Design the lower centre plate of a six-rotor camera drone, 1,000 a year. From its centre (x forward, y left), six 19 mm square arms lie on it every 60 degrees from x, each held by M3 bolts at radii 64 and 90 mm; a rotor's thrust pulls the outer bolt with 94 N. A power board stands above on M3 screws at radius 37 (30, 90, 150, 210 and 330 degrees) and at (±15.5, -75). A 0.38 kg gimbal hangs 2 mm below on M3 screws driven from underneath at (-12.5, ±18) and (38, ±8), where no nut can be held; two screw heads on it, 4 mm across and 1.6 high, stand at (10, ±10.5). A 490 g battery, 48 x 136 mm with a flat 40 x 128 top, lies crosswise underneath at x = -42, held by two 16 mm straps at y = ±30 against a 6 mm pad of foam and rubber, which has room for the screw heads under the plate. Cable ways are wanted at 30, 90, 270 and 330 degrees.

The plate is mostly holes in a flat sheet, so I drill and rout it from 2 mm unclad glass epoxy, which also insulates the power board.

Six lobes reach 99 mm to cover the outer bolts, and the edge draws in to 79 mm between them. Four of these waists have a cable slot and keep a 9 mm strip outside it. The two rear waists have no cable slot, because the battery hangs there.

The gimbal's screws need threads that nobody has to hold. Its four holes are 4.2 mm, for knurled M3 nuts pressed in from above, so the load pulls them onto the plate. The two screw heads clear the plate by only 0.4 mm, so each has a 6 mm hole above it to enter when the gimbal bounces.

Four 18 x 3 mm strap slots lie at x = -63.5 and -20.5, just outside the battery's flat top, so the straps draw it straight up.

The model, in FreeCAD:

```python
"""Lower hub plate."""

import math
import FreeCAD as App
import Part
from FreeCAD import Vector

ARMS, ARM_STEP = range(6), 60
M3_CLEAR = 3.2
HUB_BOLTS = (64, 90)
HUB_T = 2
HUB_TIP, HUB_WAIST, HUB_TIP_W = 99, 79, 20
HUB_SLOT = ((57, 21), (70, 28))  # radius and half width of a cable slot's two long edges
POWER_SCREW_R = 37
INLET_SCREW = (15.5, -75)
POWER_SCREW_ANGLES = (30, 90, 150, 210, 330)
BATTERY_X = -42
BATTERY_PAD = (40, 128)
STRAP_Y = 30
STRAP_SLOT = (18, 3)
ANCHOR_HOLE = 4.2
REAR_MOUNT = (-12.5, 18)
FRONT_MOUNT = (38, 8)
GROMMETS = [(x, s * y) for x, y in (REAR_MOUNT, FRONT_MOUNT) for s in (-1, 1)]
HANGER_SIDE_Y = 10.5
TOP_SCREW_X = 10


def polar(r, angle, side=0):
    c, s = math.cos(math.radians(angle)), math.sin(math.radians(angle))
    return r * c - side * s, r * s + side * c


POWER_SCREWS = [*(polar(POWER_SCREW_R, a) for a in POWER_SCREW_ANGLES), *((s * INLET_SCREW[0], INLET_SCREW[1]) for s in (-1, 1))]


def rounded_prism(wire, radius):
    """The outline raised to the plate's thickness, with its upright edges rounded."""
    prism = Part.Face(wire).extrude(Vector(0, 0, HUB_T))
    return prism.makeFillet(radius, [e for e in prism.Edges if e.BoundBox.ZLength > HUB_T / 2])


def holes(places, d):
    return [Part.makeCylinder(d / 2, HUB_T, Vector(x, y, 0)) for x, y in places]


def hub_plate(slotted):
    """Six lobes with a bolt pair each, and a cable slot in the waist after each of the slotted arms."""
    edges = []
    for angle in (k * ARM_STEP for k in ARMS):
        start = Vector(*polar(HUB_TIP, angle, -HUB_TIP_W / 2), 0)
        end = Vector(*polar(HUB_TIP, angle, HUB_TIP_W / 2), 0)
        waist = Vector(*polar(HUB_WAIST, angle + ARM_STEP / 2), 0)
        following = Vector(*polar(HUB_TIP, angle + ARM_STEP, -HUB_TIP_W / 2), 0)
        edges.append(Part.LineSegment(start, end).toShape())
        edges.append(Part.Arc(end, waist, following).toShape())
    hub = rounded_prism(Part.Wire(edges), 3)

    (r0, w0), (r1, w1) = HUB_SLOT
    corners = [(r0, -w0), (r1, -w1), (r1, w1), (r0, w0), (r0, -w0)]
    slot = rounded_prism(Part.makePolygon([Vector(x, y, 0) for x, y in corners]), 2)

    cutters = holes([polar(r, k * ARM_STEP) for r in HUB_BOLTS for k in ARMS], M3_CLEAR)
    cutters += [slot.rotated(Vector(0, 0, 0), Vector(0, 0, 1), (k + 0.5) * ARM_STEP) for k in slotted]
    return hub.cut(cutters)


plate = hub_plate((0, 1, 4, 5))  # the two rear waists have no cable slot; the battery's outer strap slots lie there
cutters = holes(POWER_SCREWS, M3_CLEAR)
cutters += holes(GROMMETS, ANCHOR_HOLE)
cutters += holes([(TOP_SCREW_X, s * HANGER_SIDE_Y) for s in (-1, 1)], 6)  # room over the hanger's screw heads

length, width = STRAP_SLOT
for sx in (-1, 1):
    for sy in (-1, 1):
        x = BATTERY_X + sx * (BATTERY_PAD[0] + width) / 2
        y = sy * STRAP_Y
        strap_slot = Part.makeBox(width, length, HUB_T, Vector(x - width / 2, y - length / 2, 0))
        upright = [e for e in strap_slot.Edges if e.BoundBox.ZLength > HUB_T / 2]
        cutters.append(strap_slot.makeFillet(1, upright))

result = plate.cut(cutters)
Part.show(result)
```
